Needed 20,000 times a year, this part keeps 18 sprags evenly spaced between tracks of 42 and 58.66 mm in an oil-filled starter clutch, and must stop them from falling inward when the inner track is withdrawn. Measured from the sprags' mid-plane, two 52 mm bores can guide it, one from 7.5 to 5.5 mm below and one, closed at its top with a corner radius of 0.5 mm, from 5.5 to 9.8 mm above, while a separately turning gear face lies 8.5 mm below; a garter spring of 53.4 mm inside diameter surrounds the sprags. Each sprag is 10.5 mm long and has 0.25 mm of play at either end, with a foot 4.7 mm wide that points inward and a head 5.8 mm wide, is put in from outside, and rocks about 13° upright at peak torque and a little back when released; the part carries no drive torque.

With no torque to carry, plain DC01 strip 1 mm thick is enough. The windows are punched flat, then the strip is cut, rolled and butt-welded across one of the bars, which are about 3.9 mm wide.

The band is 51.5 mm outside, so it floats with 0.25 mm of radial play in its guides and stays inside the spring.

The 18 windows measure 4.9 × 10.9 mm. A foot passes through and a head does not, so the sprags stay in when the inner track is out. The 0.4 mm of spare length keeps them from binding. Downward the sprags in turn hold the band; upward their play and the window's would let it rise 0.25 + 0.2 = 0.45 mm, but the corner radius at the upper guide's closed end stops a centred band after 0.25 − (0.5 − √(0.5² − 0.25²)) = 0.18 mm.

The lower rail is 2 mm high and the upper 4.1 mm, each filling its own guide. Fitted upside down, the wide rail would reach 9.55 mm below the mid-plane and foul the gear, so the mistake shows at the latest when the gear goes in.

CAD program (FreeCAD, mm):

```python
"""Cage, wide rail up; z = 0 is its lower end, 7.45 mm below the sprags' mid-plane."""

import FreeCAD as App
import Part
from FreeCAD import Vector

SPRAG_N = 18
CAGE_BORE, CAGE_T, CAGE_H, CAGE_RAIL = 49.5, 1, 17, 2
WINDOW_W, WINDOW_H, WINDOW_R = 4.9, 10.9, 0.3       # passes a sprag's foot but not its head, however it is tilted

window = Part.makeBox(
    4 * CAGE_T, WINDOW_W, WINDOW_H,
    Vector(CAGE_BORE / 2 - 2 * CAGE_T, -WINDOW_W / 2, CAGE_RAIL),
)
window = window.makeFillet(WINDOW_R, [e for e in window.Edges if e.BoundBox.XLength > CAGE_T])
windows = [
    window.rotated(Vector(0, 0, 0), Vector(0, 0, 1), i * 360 / SPRAG_N)
    for i in range(SPRAG_N)
]
cage = Part.makeCylinder(CAGE_BORE / 2 + CAGE_T, CAGE_H)
cage = cage.cut(Part.makeCylinder(CAGE_BORE / 2, CAGE_H))
cage = cage.cut(windows)

result = cage
Part.show(result)
```
